- Frame that carries a robot gripper's rail above its servo. Datum: gripper axis at x = y = 0, fingers slide along y, z from the wrist pivot.
- Mount below, face at z 91.4: M3 threads at (±13, ±22.5); 3 mm dowels, standing 3.6 proud, at (5.5, -22.5) and (-5.5, 22.5).
- A pinion Ø21.9 goes in through the middle from above.
- Rail, underside at z 120.4: M3 screws at (±6.3, ±85) and (±44.5, 0); round the latter two a hole and a slot, 8.2 wide, 1 deep.
- Racks, z 103.6 to 115, backs at x ±18. Each needs a 3 x 10 x 4 roller behind it at y 0, from z 105.8, against 20 N.
- Carriages pass above z 114, x ±45.5, from |y| 7.5 outward; beyond |y| 77 they are notched 25 wide.
- Payload 18 N, 78 mm above the mount. 50 a year.

The rail needs support at its ends and middle, while carriages and racks sweep everything between. That leads to a flat cross with four uprights, printed in PLA lying flat with the posts up.

The plate is 5 mm thick, so its top at z 96.4 lies 7.2 under the racks. Large fillets of 24 mm join its long arms to the middle. The end posts are 24 wide and fit the carriages' notches. The two side legs are 15 wide and stand within |y| 7.5, where no carriage comes.

Round pilots, Ø8 and 1 high, on the side legs place the rail. All its screws go into inserts. Two dowels, one in a hole and one in a slot, place the frame on the mount.

Behind each mesh a post Ø9 holds a roller at x ±23.1. Its rim then stands 0.1 from the rack's back, and keeps the teeth engaged. The middle is open to Ø23.4 for the pinion.

The part in build123d (millimetres):

```python
"""Gripper base."""

from functools import cache
from math import atan2, degrees
from build123d import *

PLAY = 0.2  # a side, where printed pieces push together
LEAD = 0.4  # lead-in of seats, pockets and spigots
M3 = 3
M3_HOLE = 3.4
INSERT_D = 4
INSERT_HOLE = 7.5
DOWEL_L = 10
DOWEL_SLIP = 3.2
PIN_SLOT = 0.8
RACK_BEARING = (3, 10, 4)  # 623
HORN_HOLE = 21.4
GRIP_Z = 91.4
GRIP_SCREWS, GRIP_DOWELS, GRIP_DOWEL_Z = [(x, y) for x in (-13, 13) for y in (-22.5, 22.5)], [(5.5, -22.5), (-5.5, 22.5)], 85
CROSS_T, CROSS_X, CROSS_Y, CROSS_FILLET, CROSS_HOLES = 5, 37, 22, 24, [(-33.5, 4.7), (33.5, -4.7)]
RAIL_W = 24
RAIL_Z = 120.4
POST_IN = 77
POST_OUT = 91.5
POST_KNEE = 109.5
POST_FOOT = 83
BRIDGE_W = 15
BRIDGE_IN = 38.5
BRIDGE_OUT = 50.5
BRIDGE_PILOT = 8
FRAME_SCREWS = [(x, y) for x in (-6.3, 6.3) for y in (-85, 85)]
BRIDGE_SCREWS = [(x, 0) for x in (-44.5, 44.5)]
RACK_BACK = 18
RACK_ROLLERS = [(side * (RACK_BACK + RACK_BEARING[1] / 2 + PLAY / 2), 0) for side in (-1, 1)]  # behind each mesh
RACK_ROLLER_Z, RACK_POST_D, RACK_POST_TOP = 105.8, 9, 6.6
AXES = {"x": (Plane.YZ, 1), "y": (Plane.XZ, -1), "z": (Plane.XY, 1)}
CENTRE = [(0, 0)]
STANDING = (Align.CENTER, Align.CENTER, Align.MIN)
CUT = Mode.SUBTRACT


def across(axis, at):
    """The sketch plane square to an axis; it is drawn in the other two coordinates."""
    plane, way = AXES[axis]
    return plane.offset(way * at)


def starts(axis, a, b, at):
    """Planes at the points of across(axis, a) that look toward b."""
    plane = across(axis, a)
    return [Plane(plane.from_local_coords(p), plane.x_dir, across(axis, b).origin - plane.origin) for p in at]


def boss(d, a, b, at=CENTRE, axis="z", lead=0):
    """A round boss from a to its tip at b."""
    with Locations(*starts(axis, a, b, at)):
        Cylinder(d / 2, abs(b - a) - lead, align=STANDING)
        if lead:
            with Locations((0, 0, abs(b - a) - lead)):
                Cone(d / 2, d / 2 - lead, lead, align=STANDING)


def hole(d, a, b, at=CENTRE, axis="z", lead=0):
    """A round hole from its mouth at a to b."""
    with Locations(*starts(axis, a, b, at)):
        Cylinder(d / 2, abs(b - a), align=STANDING, mode=CUT)
        if lead:
            Cone(d / 2 + lead, d / 2, lead, align=STANDING, mode=CUT)


def both(size):
    return -size / 2, size / 2


def pull(sketch, axis, a, b, mode=Mode.ADD):
    """Extrudes a flat sketch along an axis from a to b."""
    extrude(across(axis, a) * sketch, amount=abs(b - a), dir=(across(axis, b).origin - across(axis, a).origin).normalized(), mode=mode)


def hole_and_slot(d, a, b, at, lead=0):
    """For two dowels or pilots, from a up to b: a round hole places the piece, and a slot in line with it keeps the piece from turning."""
    (x0, y0), (x1, y1) = at
    turn = degrees(atan2(y1 - y0, x1 - x0))
    hole(d, a, b, [(x0, y0)], lead=lead)
    with BuildSketch(across("z", a)) as slot:
        with Locations((x1, y1)):
            SlotCenterToCenter(PIN_SLOT, d, rotation=turn)
    extrude(slot.sketch, amount=b - a, mode=CUT)
    if lead:
        with BuildSketch(across("z", a)) as lead_in:
            with Locations((x1, y1)):
                SlotCenterToCenter(PIN_SLOT, d + 2 * lead, rotation=turn)
        extrude(lead_in.sketch, amount=2 * lead, taper=45, mode=CUT)


def insert_holes(a, way, at, axis="z"):
    hole(INSERT_D, a, a + way * INSERT_HOLE, at, axis)


@cache
def outline(*points):
    with BuildSketch() as flat:
        with BuildLine():
            Polyline(*points, close=True)
        make_face()
    return flat.sketch


top = GRIP_Z + CROSS_T
with BuildPart() as base:
    with BuildSketch(across("z", GRIP_Z)) as cross:
        Rectangle(2 * CROSS_X, 2 * CROSS_Y)
        Rectangle(RAIL_W, 2 * POST_FOOT)
        fillet([v for v in cross.vertices() if abs(abs(v.X) - RAIL_W / 2) + abs(abs(v.Y) - CROSS_Y) < 0.01], CROSS_FILLET)
        Rectangle(2 * BRIDGE_IN, BRIDGE_W)
    extrude(amount=CROSS_T)
    for side in (-1, 1):
        end = (POST_FOOT, GRIP_Z), (POST_OUT, POST_KNEE), (POST_OUT, RAIL_Z), (POST_IN, RAIL_Z), (POST_IN, POST_KNEE), (POST_IN - 5.5, top), (POST_IN - 5.5, GRIP_Z)
        pull(outline(*[(side * y, z) for y, z in end]), "x", *both(RAIL_W))
        leg = (BRIDGE_IN, GRIP_Z), (BRIDGE_OUT - 5, GRIP_Z), (BRIDGE_OUT, GRIP_Z + 6), (BRIDGE_OUT, RAIL_Z), (BRIDGE_IN, RAIL_Z)
        pull(outline(*[(side * x, z) for x, z in leg]), "y", *both(BRIDGE_W))
    boss(BRIDGE_PILOT, RAIL_Z, RAIL_Z + 1, BRIDGE_SCREWS, lead=LEAD)  # pilots for the rail
    insert_holes(RAIL_Z + 1, -1, BRIDGE_SCREWS)
    boss(RACK_POST_D, top, RACK_ROLLER_Z, RACK_ROLLERS, lead=(RACK_POST_D - RACK_POST_TOP) / 2)  # for the rollers that keep the racks in mesh
    insert_holes(RACK_ROLLER_Z, -1, RACK_ROLLERS)
    hole(M3, top, GRIP_Z, CROSS_HOLES)
    insert_holes(RAIL_Z, -1, FRAME_SCREWS)
    hole(HORN_HOLE + 2, top, GRIP_Z)
    hole(M3_HOLE, top, GRIP_Z, GRIP_SCREWS)
    hole_and_slot(DOWEL_SLIP, GRIP_Z, GRIP_DOWEL_Z + DOWEL_L + PLAY, GRIP_DOWELS, LEAD)

result = base.part
```
